- Job: lower jaw of the clamp that holds a quadcopter's two arms, and base of its nose.
- Datum: middle of the board stack; x right, y toward the tail.
- Above it: two flat arm roots, each on a 9.95 mm clamp sleeve at (±23.5, 0). The sleeve's 12.5 mm flange bears from below.
- Two 3 mm dowels at (±3.5, 0) must stay fixed in this plate. Their upper ends stand in the clamp's upper jaw.
- M3 board screws pass at (±10, ±10). Those at (±15.25, ±15.25) must pass outside it.
- 4 mm standoffs with M2 screws stand at (±10, -37.5).
- A nose bumper straddles a band from y = -70 to -64.5, with an M2 screw at (0, -67.4).
- Loads: 290 N sideways on a dowel in a knock; 13 N from an action camera at y = -47.7.
- Outdoor use with frequent crashes. 400 a year.

The plate needs low weight and firm dowel seats more than stiffness, so I use 2 mm phenolic laminate. The upper jaw holds the dowels' other ends, so a knock puts at most 290 / (3 × 1.85) = 52 MPa on a dowel's hole. If this plate carried the action camera alone, its neck would see under 40 MPa, against a strength of about 100.

It is milled from sheet with the underside up. The sleeve bores (10 mm) and the dowel holes (2.97 mm, a press fit) are reamed in that same set-up, so their spacing is true. Their 0.15 mm lead-ins face the side from which sleeves and dowels enter.

Rounded ears surround the sleeves and give the arms a broad seat. In front of them and behind them the edge steps in, which lets the outer board screws pass. Two windows lighten the nose and neck, and the front one leaves the 5.5 mm band that the bumper straddles.

The part in CadQuery (millimetres):

```python
"""Bottom plate. Lower jaw of the arm clamp; its nose carries the camera hood and the bumper."""

import math

import cadquery as cq

PLATE_T = 2  # thickness
M2_CLEAR = 2.2
M3_CLEAR = 3.2
STACKS = [(20, M3_CLEAR), (25.5, M2_CLEAR), (30.5, M3_CLEAR)]  # flight stack squares: pitch, hole
BOLT_X = 23.5
PIN_X = 3.5
PIN_PRESS_D = 2.97
SPARE_X, SPARE_D = 14.5, 3.5  # spare hole through the arm clamp
FRONT_POST = (10, -37.5)
NOSE_Y = -70
NOSE_SCREW_Y = -67.4
EAR = [(33, -8.7, 8.3), (33, 7.2, 8.3), (19.6, 12.2, 4)]
BOTTOM_PLATE = [(12, NOSE_Y, 11.9), (12, -44, 6), (13, -40, 4), (13, -35, 4), (12.1, -32, 6), (12.1, -12, 3), *EAR,
                (13, 12.2, 3), (10.5, 15.2, 3)]  # its ears and rear edge, which let the large stack's screws pass
NOSE_WINDOW = [(9.2, -64.5, 9), (9.2, -42, 1.5)]
NECK_WINDOW = [(6.7, -34.4, 2), (4.8, -20, 3.5)]
NECK_HOLE_Y, NECK_HOLE_D = -14.5, 4
SEAT_D = 10  # bore for the clamp sleeve
SEAT_LEAD = 0.15  # lead-in of sleeve bores and dowel holes, on the underside


def outline(corners):
    """A closed outline through corners (x, y, radius)."""
    points = [cq.Vector(x, y, 0) for x, y, _ in corners]
    sketch = cq.Workplane("XY")
    for i, (_, _, r) in enumerate(corners):
        p = points[i]
        back = (points[i - 1] - p).normalized()
        ahead = (points[(i + 1) % len(points)] - p).normalized()
        half_angle = back.getAngle(ahead) / 2
        reach = r / math.tan(half_angle)
        start = p + back * reach
        middle = p + (back + ahead).normalized() * (r / math.sin(half_angle) - r)
        end = p + ahead * reach
        sketch = sketch.lineTo(start.x, start.y) if i else sketch.moveTo(start.x, start.y)
        sketch = sketch.threePointArc((middle.x, middle.y), (end.x, end.y))
    return sketch.close()


def both_sides(half):
    """The corners of a right half, and their mirror images on the left."""
    return half + [(-x, y, r) for x, y, r in reversed(half) if x]


def pair(x, y):
    return [(x, y), (-x, y)]


plate = outline(both_sides(BOTTOM_PLATE)).extrude(PLATE_T)
for window in (NOSE_WINDOW, NECK_WINDOW):
    plate = plate.cut(outline(both_sides(window)).extrude(PLATE_T))

stack_pitch, stack_d = STACKS[0]
plate = (
    plate.faces(">Z").workplane(origin=(0, 0, 0))
    .rarray(stack_pitch, stack_pitch, 2, 2).hole(stack_d)
    .pushPoints(pair(SPARE_X, 0)).hole(SPARE_D)
    .pushPoints(pair(*FRONT_POST) + [(0, NOSE_SCREW_Y)]).hole(M2_CLEAR)
    .pushPoints([(0, NECK_HOLE_Y)]).hole(NECK_HOLE_D)
    .pushPoints(pair(BOLT_X, 0)).hole(SEAT_D)
    .pushPoints(pair(PIN_X, 0)).hole(PIN_PRESS_D)
)

result = (
    plate.faces("<Z").edges("%CIRCLE")
    .filter(lambda e: any(abs(e.radius() - d / 2) < 0.001 for d in (SEAT_D, PIN_PRESS_D)))
    .chamfer(SEAT_LEAD)
)
```
